- Needed: a raised mouth for the face of a tin robot, in a colour of its own. 10,000 a year.
- It sits on the head, a cylinder of 14.6 mm outside radius with a 0.25 mm wall. Heights are from the head's base.
- The face is plain from 6.1 mm, where the jaw's round ends, to about 10.3 mm, where the nose begins.
- Two upright slots in the wall, 2.95 mm long and 0.75 wide, are centred at height 8 and 39.5 degrees to each side of straight ahead.
- The head's inside can be reached from above during fitting.
- It carries no load, but a fingernail should find no gap to lift it by.

A separate piece can be lacquered in its own colour, which an embossed mouth could not without masking. It is a shallow tray drawn from 0.25 mm tinplate.

The tray is 15.6 mm wide and 3.6 high, which fits the 4.2 mm of plain face. Its rim is trimmed to the head's 14.6 mm radius and lies on the wall right to the ends. The front is bowed to a 24 mm radius, flatter than the head. It stands 1.2 mm out at the middle and shows more of its sides towards the ends.

A tab 2.2 mm wide leaves each end, lies along the wall as far as its slot, turns in there and is folded along the inside of the wall for 1.5 mm. The slots are longer than the tabs are wide, so small errors in trimming don't stop the mouth from seating.

The ends are shaped to give a fingernail no hold. A tab that ran straight out for the 1.5 mm to its slot would have a gap of up to about 1.2 mm under it, because the head curves away. So each tab leans back with the wall, by 36 degrees. It is flat, touches the wall midway to its slot and stands less than 0.03 mm off on the rest of the way. The end walls reach back with the head too: if they stopped level where the corners' rounds begin, they would stand up to 0.36 mm off.

CAD program (build123d, mm):

```python
"""Mouth. Origin: its middle, 8 mm above the head's base and 12.7 mm ahead of the head's axis; y points up and z out of the face."""

from functools import cache
from math import asin, cos, degrees, radians, sin, sqrt, tan
from build123d import *

TIN = 0.25  # the mouth's and the head's sheet: tinned DC01
FOLD_R = 0.15  # inside a folded tab or flange
HEAD_R = 14.6
MOUTH_W = 15.6
MOUTH_T = 3.6
MOUTH_OUT = 1.2
MOUTH_BOW = 24
MOUTH_R = 0.6
MOUTH_TAB_W, MOUTH_TAB_X = 2.2, 9.2
FACE_TAB_L = 1.5


def ray(radius, angle):
    return Vector(radius * cos(radians(angle)), radius * sin(radians(angle)))


UP = (Align.CENTER, Align.CENTER, Align.MIN)


def band(path, thick, start=(0, 0), heading=0):
    """The edge view of sheet along its middle line. The path holds lengths, and bends (angle, inside radius)."""
    at, rails = Vector(*start), ([], [])
    for step in path:
        for rail, side in zip(rails, (90, -90)):
            first = at + ray(thick / 2, heading + side)
            if isinstance(step, tuple):
                centre = at + ray(step[1] + thick / 2, heading + (90 if step[0] > 0 else -90))
                rail.append(Edge.make_three_point_arc(*[centre + (first - centre).rotate(Axis.Z, step[0] * f) for f in (0, 0.5, 1)]))
            else:
                rail.append(Edge.make_line(first, first + ray(step, heading)))
        at = (rails[0][-1] @ 1 + rails[1][-1] @ 1) / 2
        heading += step[0] if isinstance(step, tuple) else 0
    ends = [Edge.make_line(rails[0][k] @ -k, rails[1][k] @ -k) for k in (0, -1)]
    face = Face(Wire([*rails[0], *rails[1], *ends]))
    return (face if face.normal_at().Z > 0 else -face), at


def straightened(path, thick=TIN):
    """A tab's path before its last bend is folded at assembly."""
    *before, lead, (angle, radius), tail = path
    return (*before, lead + radians(abs(angle)) * (radius + thick / 2) + tail)


def tab(root, along, toward, width, path, thick=TIN, tip=0.0, folded=True):
    """A strip that leaves its root along one direction; positive bends go toward the other. Its tip has round corners."""
    face, end = band(path if folded else straightened(path, thick), thick)
    with BuildPart() as strip:
        extrude(face, width / 2, both=True)
        if tip:
            fillet([strip.edges().sort_by_distance(end + Vector(0, 0, s * width / 2))[0] for s in (-1, 1)], tip)
    return strip.part.moved(Plane(root, along, Vector(along).cross(Vector(toward))).location)


MOUTH_SEAT = sqrt(HEAD_R**2 - (MOUTH_W / 2 - MOUTH_R) ** 2)
MOUTH_TAB_LEAN = degrees(asin((MOUTH_W / 2 + MOUTH_TAB_X) / 2 / HEAD_R))  # each tab touches the wall midway between the mouth's end and the slot


def tab_height(x):
    """How far ahead of the head's axis a tab's middle line lies at x, before it turns in."""
    return (HEAD_R + TIN / 2 - x * sin(radians(MOUTH_TAB_LEAN))) / cos(radians(MOUTH_TAB_LEAN))


def face_tab(start, x):
    """The path of the mouth's tab: from its rim along the wall, down through the slot at x, and along the head's inside."""
    lean = degrees(asin(x / HEAD_R))
    bend = FOLD_R + TIN / 2
    turn = 90 - MOUTH_TAB_LEAN
    corner = bend * tan(radians(turn / 2))
    depth = tab_height(x) - sqrt((HEAD_R - TIN - TIN / 2 - 0.08) ** 2 - x**2)
    fold = 90 - lean - 5
    return ((x - start) / cos(radians(MOUTH_TAB_LEAN)) - corner, (-turn, FOLD_R), depth - corner - bend * tan(radians(fold / 2)), (fold, FOLD_R), FACE_TAB_L)


@cache
def mouth_form(wall):
    front = HEAD_R + MOUTH_OUT - MOUTH_SEAT
    with BuildPart() as form:
        with Locations((0, 0, -1)):
            Box(MOUTH_W - 2 * wall, MOUTH_T - 2 * wall, front + 2, align=UP)
        with Locations((0, 0, front - MOUTH_BOW)):
            Cylinder(MOUTH_BOW - wall, 2 * MOUTH_T, rotation=(90, 0, 0), mode=Mode.INTERSECT)
        fillet([e for e in form.edges() if e.center().Z > -0.9], MOUTH_R - wall)
    return form.part


folded = True

start = (MOUTH_W - TIN) / 2  # the tabs are rooted in the middle of the end walls
along = ray(1, -MOUTH_TAB_LEAN)
with BuildPart() as mouth:
    add(mouth_form(0))
    add(mouth_form(TIN), mode=Mode.SUBTRACT)
    with Locations((0, 0, -MOUTH_SEAT)):  # its rim follows the face right to the ends
        Cylinder(HEAD_R, 2 * MOUTH_T, rotation=(90, 0, 0), mode=Mode.SUBTRACT)
    for s in (-1, 1):
        add(tab((s * start, 0, tab_height(start) - MOUTH_SEAT), (s * along.X, 0, along.Y), (-s * along.Y, 0, along.X), MOUTH_TAB_W,
                face_tab(start, MOUTH_TAB_X), tip=0.8, folded=folded))

result = mouth.part
```
